- Sits under the two screws that clamp a nylon wheel onto its hub.
- Datum: the wheel's axis and the nylon face the part rests on.
- Nylon face: flat, at the bottom of a round recess 50 mm across and 8 mm deep. Nothing may stand out of the recess.
- Hub barrel: 20 mm across, rises 3 mm through the middle of the face.
- Screws: two M4 socket cap screws, heads 7 mm across and 4 high, at radius 14.5 mm, opposite each other. Each is tightened to about 1 kN.
- The wheel comes off for service, so the part is refitted often.
- Quantity: 18 a year.

Directly under an M4 head, 1 kN would rest on a ring of about 23 mm², or 44 MPa. Nylon creeps under that and the screws go slack. A stiff ring under both heads spreads the same 2 kN over some 830 mm², an average of 2.4 MPa.

I turn it from 6061 bar and drill the two 4.5 mm holes in a jig. It is round anyway, and aluminium stands repeated refitting.

Thickness is bounded by the recess: 8 mm less a 4 mm head leaves 4 mm at most. I take 3 mm, which ends flush with the hub's barrel and keeps the heads 1 mm below the rim. The outside diameter is 39 mm, so the ring drops easily into the 50 mm recess, and the 20.5 mm bore slips over the barrel. A 0.5 mm chamfer breaks the outer edge.

The part in FreeCAD (millimetres):

```python
"""Wheel cap."""

import FreeCAD as App
import Part
from FreeCAD import Vector

CLEAR = {3: 3.4, 4: 4.5, 5: 5.5, 6: 6.6}  # ISO 273 medium
EDGE = 0.5  # chamfer that breaks the upper outer edge
HUB_FLANGE_D = 39
HUB_SCREW_R = 14.5
CAP_T, CAP_HOLE = 3, 20.5
WHEEL_CAP = [(0, 0), (HUB_FLANGE_D / 2, 0), (HUB_FLANGE_D / 2, CAP_T - EDGE), (HUB_FLANGE_D / 2 - EDGE, CAP_T), (0, CAP_T)]


def half_section(points):
    corners = [Vector(x, 0, z) for x, z in points]
    return Part.Face(Part.makePolygon(corners + corners[:1]))


section = half_section(WHEEL_CAP)
cap = section.revolve(Vector(0, 0, 0), Vector(0, 0, 1), 360)
holes = [Part.makeCylinder(CAP_HOLE / 2, CAP_T + 2, Vector(0, 0, -1))]
for x in (HUB_SCREW_R, -HUB_SCREW_R):
    holes.append(Part.makeCylinder(CLEAR[4] / 2, CAP_T + 2, Vector(x, 0, -1)))
cap = cap.cut(holes)

result = cap
Part.show(result)
```
